- Rear foot of a cargo drone that lands vertically on paving or short grass. It spreads the load and must not roll.
- Datum: the ground, under the middle of the leg's end.
- Leg: upright aluminium plate, 8 mm thick across the aircraft and 34 mm wide fore and aft at its end, widening by 1 mm in the next 17 mm. It ends 7 mm above the ground.
- The leg has two M4 threads from its outboard face, 14 mm up and 8 mm either side of the middle.
- A 2 mm rubber sole, cut to the foot's outline, goes underneath.
- Landing load: 380 N straight down.
- Wet grass, grit.
- Yearly need: 60.

Grass asks for area, so the foot is a plate 160 x 46 mm with 20 mm corners and 3 mm thick. At 380 N it presses on the ground with 380 / 7000 = 0.05 MPa.

The landing load shouldn't pass through screws. The leg's end therefore stands on the floor of a pocket, 7 mm above the ground, with 5 mm of nylon and the sole beneath: 380 / (34 × 8) = 1.4 MPa. Two M4 screws from outboard only keep the foot on. Their heads sit in 8.4 mm counterbores with 4 mm of nylon behind them.

A low dome, 92 mm long and reaching 22 mm above the ground, surrounds the pocket. It stiffens the plate where the leg bears. The pocket is 35.4 x 8.3 mm, so the slightly tapered leg slides in by hand. PA12 is tough enough for knocks, and sintering forms dome, pocket and plate together.

CAD program (CadQuery, mm):

```python
"""Skid. On the floor under the leg; its screws come from +Y."""

import math
import cadquery as cq

SKID_DOME = [(46, 0, 4, 4, 4, 2, 2), (38, 8, -2, 11, 4, 2, 2), (20, 13, -8, 20, 4, 2.4, 2), (0, 14, -9, 22, 4, 2.6, 2), (-20, 13, -8, 20, 4, 2.4, 2), (-38, 8, -2, 11, 4, 2, 2), (-46, 0, 4, 4, 4, 2, 2)]
LEG_THICK = 8
LEG_TOP = 287
LEG_ROOT_WIDE = 50
LEG_FOOT_WIDE = 34
LEG_FOOT = 7
SKID, SOLE, SKID_SCREW = (160, 46, 3), 2, (8, 14)
SIDES = (1, -1)  # either way from the middle
CLEAR = {3: 3.4, 4: 4.5, 5: 5.5, 6: 6.6}


def spaced(first, last, steps):
    return [first + (last - first) * k / steps for k in range(steps + 1)]


def running(lengths):
    """The distance covered at the start and after each length."""
    run = [0]
    for length in lengths:
        run.append(run[-1] + length)
    return run


def span(knots, at):
    """The index of the last knot at or before a place."""
    return sum(knot <= at for knot in knots) - 1


def blend(knots, rows, at):
    """The row at a place between the given ones, on curves that never overshoot them."""
    k = min(max(span(knots, at), 0), len(knots) - 2)
    rate = lambda i: [(b - a) / (knots[i + 1] - knots[i]) for a, b in zip(rows[i], rows[i + 1])]
    slope = lambda i: [2 * p * q / (p + q) if p * q > 0 else 0 for p, q in zip(rate(max(i - 1, 0)), rate(min(i, len(knots) - 2)))]
    h = knots[k + 1] - knots[k]
    t = (at - knots[k]) / h
    return [(1 + 2 * t) * (1 - t) ** 2 * a + t * (1 - t) ** 2 * h * p + t * t * (3 - 2 * t) * b + t * t * (t - 1) * h * q
            for a, b, p, q in zip(rows[k], rows[k + 1], slope(k), slope(k + 1))]


def along(rows, x):
    """A measure of length that runs faster toward a round end."""
    return math.sqrt(max(rows[0][0] - x, 0)) - math.sqrt(max(x - rows[-1][0], 0))


def row_at(rows, x):
    """The section of a body at x."""
    knots = [along(rows, r[0]) for r in rows]
    return (x, *blend(knots, [r[1:] for r in rows], along(rows, x)))


def outline(row, count):
    """Points (y, z) on the +Y half of a section, at even steps from its lowest point to its highest."""
    _, half, low, high, mid, above, below = row
    fine = []
    for k in range(401):
        n, rise = (below, low - mid) if k < 200 else (above, high - mid)
        y = half * math.sin(math.pi * k / 400) ** (2 / n) if k < 400 else 0
        fine.append((y, mid + rise * (abs(math.cos(math.pi * k / 400)) ** (2 / n) if k != 200 else 0)))
    run = running(math.dist(a, b) for a, b in zip(fine, fine[1:]))
    spots = [(span(run, s), s) for s in spaced(0, run[-1], count)[1:-1]]
    return [fine[0], *(tuple(a + (b - a) * (s - run[i]) / (run[i + 1] - run[i]) for a, b in zip(fine[i], fine[i + 1])) for i, s in spots), fine[-1]]


def section(row, count):
    points, edges = outline(row, count), []
    for side in SIDES:
        ways = [cq.Vector(0, way * side * math.dist(*points[:2]), 0) for way in (1, -1)]
        edges.append(cq.Edge.makeSpline([cq.Vector(row[0], side * y, z) for y, z in points], ways, parameters=list(range(count + 1)), scale=False))
    return cq.Wire.assembleEdges(edges)


def body(rows, steps=24, count=10):
    """A smooth solid through the rows."""
    front, rear = rows[0][0] - 0.3, rows[-1][0] + 0.3
    fine = [front + (rear - front) * (1 - math.cos(t)) / 2 for t in spaced(0, math.pi, 200)]
    halves = [row_at(rows, x)[1] for x in fine]
    run = running(math.hypot(b - a, 2.5 * (v - u)) for a, b, u, v in zip(fine, fine[1:], halves, halves[1:]))
    places = [blend(run, [[x] for x in fine], s)[0] for s in spaced(0, run[-1], steps)]
    return cq.Solid.makeLoft([section(row_at(rows, x), count) for x in places])


def leg_half_width(z):
    return (LEG_FOOT_WIDE + (LEG_ROOT_WIDE - LEG_FOOT_WIDE) * (z - LEG_FOOT) / (LEG_TOP - LEG_FOOT)) / 2


half = leg_half_width(24) + 0.2
screws = [(s * SKID_SCREW[0], SKID_SCREW[1]) for s in SIDES]

# Dome, cut flat above the floor
under = cq.Workplane("XY", origin=(0, 0, -20)).box(120, 60, SOLE + 1 + 20, centered=(True, True, False))
dome = cq.Workplane(obj=body(SKID_DOME, steps=16, count=8)).cut(under)

# Sole plate
sole = (
    cq.Workplane("XY", origin=(0, 0, SOLE))
    .box(*SKID, centered=(True, True, False))
    .edges("|Z")
    .fillet(20)
)

# Pocket for the leg's foot
pocket = (
    cq.Workplane("XY", origin=(0, -0.15, LEG_FOOT))
    .box(2 * half, LEG_THICK + 0.3, 40 - LEG_FOOT, centered=(True, True, False))
)

# Screw holes and the room for their heads
holes = cq.Workplane("XZ").pushPoints(screws).circle(CLEAR[4] / 2).extrude(-20)
heads = (
    cq.Workplane("XZ", origin=(0, LEG_THICK / 2 + 4, 0))
    .pushPoints(screws)
    .circle(8.4 / 2)
    .extrude(-20)
)

result = dome.union(sole).cut(pocket).cut(holes).cut(heads)
```
